Two ropes raise and lower a robot's camera head by 2,000 mm, and this is the drum they wind on. Datum: its end at the screw side, z = 0 on the axis.

It slides on a 10 mm ball spline as it turns, 2 mm a turn, so that each rope leaves at a fixed place. A bronze nut, 26 x 16, goes in at z = 0 and runs on a fixed left-hand M20 x 2 screw that reaches up to 47 inside. At the far end sits the spline nut: barrel 21 x 27, flange 42, four M4 on a 32 circle.

The ropes are 1.5 mm steel with 4.8 mm balls on their ends, and leave 120 apart. One may pull 400 N. Keeper bars leave a radius of 23.3. End plates stand 208 apart; the drum moves 29, the flange adds 6, and its screw heads 2.2. Dry room, 120 a year.

With 208 between the plates, 29 of travel, a 6 mm flange and 2.2 of screw heads, 170.8 is left for the drum. I use 165. The diameter is 44: rope in a 0.6 groove then reaches a radius of 22.9, just under the keepers.

One turn takes π x 44.3 = 139 mm, so the stroke needs 14.4 turns. Each rope has a land 37 long with left-hand grooves at 2 mm pitch, which holds 17 turns and keeps more than two on the drum. The lands begin 120 apart, like the ropes. Between them the drum is cut down to 36 to save mass.

Each rope's ball lies in a 5 mm pocket before its land. The rope leaves it along a bed 2 wide, too narrow for the ball. An M3 hole beside it takes a washer that shuts the pocket.

Inside, a 24 mm bore to z = 50 clears the screw. Turned from 6061-T6, each end with its bores and grooves in one set-up, so that they run true together.

The part in FreeCAD (millimetres):

```python
"""Drum. Paying out, it turns about -z and moves along +z, so its grooves and its screw are left-handed."""

import math
import FreeCAD as App
import Part
from FreeCAD import Vector

DRUM_D = 44
DRUM_L = 165
DRUM_WAIST = 36
DRUM_LANDS, GROOVE_PITCH, GROOVE_FLOOR, GROOVE_DEPTH, GROOVE_START = ((8, 45), (128, 165)), 2, 1, 0.6, 1.4
BALL_POCKET_D = 5
ANCHOR_D, ANCHOR_W, ANCHOR_COLLAR_D, ANCHOR_COLLAR_L = 33.6, 2, 40, 8  # the bed by which the rope leaves the pocket is too narrow for the ball
ANCHOR_SCREW = 4.6
ANCHOR_SCREW_ANGLE = 12
NUT_D = 26
NUT_L = 16
SPLINE_NUT_D = 21
SPLINE_PCD = 32
PZ = Vector(0, 0, 1)
NX = Vector(-1, 0, 0)
NZ = Vector(0, 0, -1)
PITCH = {3: 0.5, 4: 0.7, 5: 0.8, 6: 1, 8: 1.25}
POINT = 0.3  # depth of a 118 degree drill point, in diameters


def polar(r, degrees):
    return r * math.cos(math.radians(degrees)), r * math.sin(math.radians(degrees))


def ring_of(pcd, count, first=45):
    return [polar(pcd / 2, first + 360 * k / count) for k in range(count)]


def broken(steps):
    """The steps (diameter, z) of a turned face; a third number chamfers that corner."""
    points, out = [Vector(s[0] / 2, 0, s[1]) for s in steps], []
    for k, (step, p) in enumerate(zip(steps, points)):
        if len(step) > 2:
            out += [p + (points[(k + way) % len(points)] - p).normalize() * step[2] for way in (-1, 1)]
        else:
            out.append(p)
    return out


def turned(points):
    """Revolves a closed run of points about z."""
    return Part.Face(Part.makePolygon(points + points[:1])).revolve(Vector(0, 0, 0), PZ, 360)


def bore(side, at, along):
    """A cutter with the side (radius, depth), going in at a point."""
    cutter = turned([Vector(r, 0, z) for r, z in [(0, -0.01), *side]])
    cutter.Placement = App.Placement(at, App.Rotation(PZ, along))
    return cutter


def plain(d, at, along, depth):
    return bore([(d / 2, -0.01), (d / 2, depth), (0, depth + POINT * d)], at, along)


def tapped(m, at, along, depth, through=False):
    if through:
        return bore([(m / 2, -0.01), (m / 2, depth + 0.01), (0, depth + 0.01)], at, along)
    d, drilled = m - PITCH[m], depth + 2.5 * PITCH[m]
    return bore([(m / 2, -0.01), (m / 2, depth), (d / 2, depth), (d / 2, drilled), (0, drilled + POINT * d)], at, along)


DRUM_BORE, DRUM_SCREW_ROOM, DRUM_SPLINE_ROOM = 20, 50, 29
LAND_STEPS = [[(ANCHOR_COLLAR_D, start - ANCHOR_W), (ANCHOR_D, start - ANCHOR_W), (ANCHOR_D, start), (DRUM_D, start), (DRUM_D, end)] for start, end in DRUM_LANDS]
WAIST_ENDS = (DRUM_LANDS[0][1], DRUM_LANDS[1][0] - ANCHOR_COLLAR_L)
DRUM_STEPS = [(NUT_D, 0, 0.5), (ANCHOR_COLLAR_D, 0, 0.5), *LAND_STEPS[0], *((DRUM_WAIST, z) for z in WAIST_ENDS), (ANCHOR_COLLAR_D, WAIST_ENDS[1]), *LAND_STEPS[1],
              (SPLINE_NUT_D + 0.02, DRUM_L, 0.5), (SPLINE_NUT_D + 0.02, DRUM_L - DRUM_SPLINE_ROOM),
              (DRUM_BORE, DRUM_L - DRUM_SPLINE_ROOM), (DRUM_BORE, DRUM_SCREW_ROOM), (NUT_D - 2, DRUM_SCREW_ROOM), (NUT_D - 2, NUT_L), (NUT_D, NUT_L)]
BALL_POCKETS = [plain(BALL_POCKET_D, Vector(DRUM_D / 2, 0, start - ANCHOR_W / 2), NX, 5.8) for start, _ in DRUM_LANDS]  # the ball rests in the drill's cone, level with the rope
CLAMP_WAY = Vector(*polar(1, ANCHOR_SCREW_ANGLE), 0)
DRUM_CLAMPS = [tapped(3, Vector(0, 0, start - ANCHOR_SCREW) + CLAMP_WAY * (ANCHOR_COLLAR_D / 2), CLAMP_WAY * -1, (ANCHOR_COLLAR_D - inner) / 2 + 0.3, True)
               for (start, _), inner in zip(DRUM_LANDS, (NUT_D, DRUM_BORE))]
DRUM_HOLES = BALL_POCKETS + DRUM_CLAMPS + [tapped(4, Vector(x, y, DRUM_L), NZ, 11.5) for x, y in ring_of(SPLINE_PCD, 4)]
GROOVE_FLANK = math.tan(math.radians(30))


def groove(root, top, floor, flank, pitch, first, turns, left=False):
    """A helical groove as single turns, its middle at z = first on the x axis."""
    half = floor / 2 + (top - root) * flank
    section = Part.makePolygon([Vector(root, 0, -floor / 2), Vector(top, 0, -half), Vector(top, 0, half), Vector(root, 0, floor / 2), Vector(root, 0, -floor / 2)])
    helix = Part.makeHelix(pitch, pitch, root, 0, left)
    one = Part.Wire(helix).makePipeShell([section], True, True)
    return [one.translated(Vector(0, 0, first + k * pitch)) for k in range(turns)]


drum = turned(broken(DRUM_STEPS))
for hole in DRUM_HOLES:
    drum = drum.cut(hole)
for start, end in DRUM_LANDS:
    for turn in groove(DRUM_D / 2 - GROOVE_DEPTH, DRUM_D / 2 + 0.1, GROOVE_FLOOR, GROOVE_FLANK, GROOVE_PITCH, start - GROOVE_START,
                       (end - start) // GROOVE_PITCH + 2, left=True):
        drum = drum.cut(turn)

result = drum
Part.show(result)
```
